Seal the bolted cover of a water-turbine case that works at 0.6 bar and is tested at 1.5 bar. When the cover is tight, metal meets metal at its rim and leaves a flat ring-shaped space 1.6 mm high between radii of 200 and 245 mm, through which six M16 bolts pass, evenly spaced on a 450 mm circle. The cover comes off for service, and 100 sets are built a year.

The metal rim fixes the squeeze, so thickness is the first choice. A 2 mm sheet pressed to 1.6 mm is squeezed by 20%, however hard the bolts are tightened.

Rubber keeps its volume and has to spread sideways. A ring 30 mm wide wants 30 × 2 / 1.6 = 37.5 mm, and the space offers 45 mm. I therefore make it 420 mm inside and 480 mm outside, centred on the bolts. Filling the whole space would stop the metal faces from closing.

The six holes are 17.5 mm, which leaves 6.25 mm of rubber between each bolt hole and the water side. EPDM stands up well to water and damp air. The ring is laser cut from sheet, so 100 a year need no cutting die.

The model, in OpenSCAD:

```openscad
// Cover gasket.

$fn = 360;

GASKET = 2;
COVER_CIRCLE = 450;
COVER_BOLTS = 6;
GASKET_WIDTH = 30;
CLEAR = 17.5;  // M16
eps = 0.01;

// Places evenly round the ring's axis.
module circle_of(count, d) {
    for (k = [0 : count - 1])
        rotate(360 / count * k)
            translate([d / 2, 0])
                children();
}

module annulus(d, bore) {
    difference() {
        circle(d = d);
        circle(d = bore);
    }
}

module gasket() {
    difference() {
        linear_extrude(GASKET)
            annulus(COVER_CIRCLE + GASKET_WIDTH, COVER_CIRCLE - GASKET_WIDTH);
        circle_of(COVER_BOLTS, COVER_CIRCLE)
            translate([0, 0, -eps])
                cylinder(d = CLEAR, h = GASKET + 2 * eps);
    }
}

gasket();
```
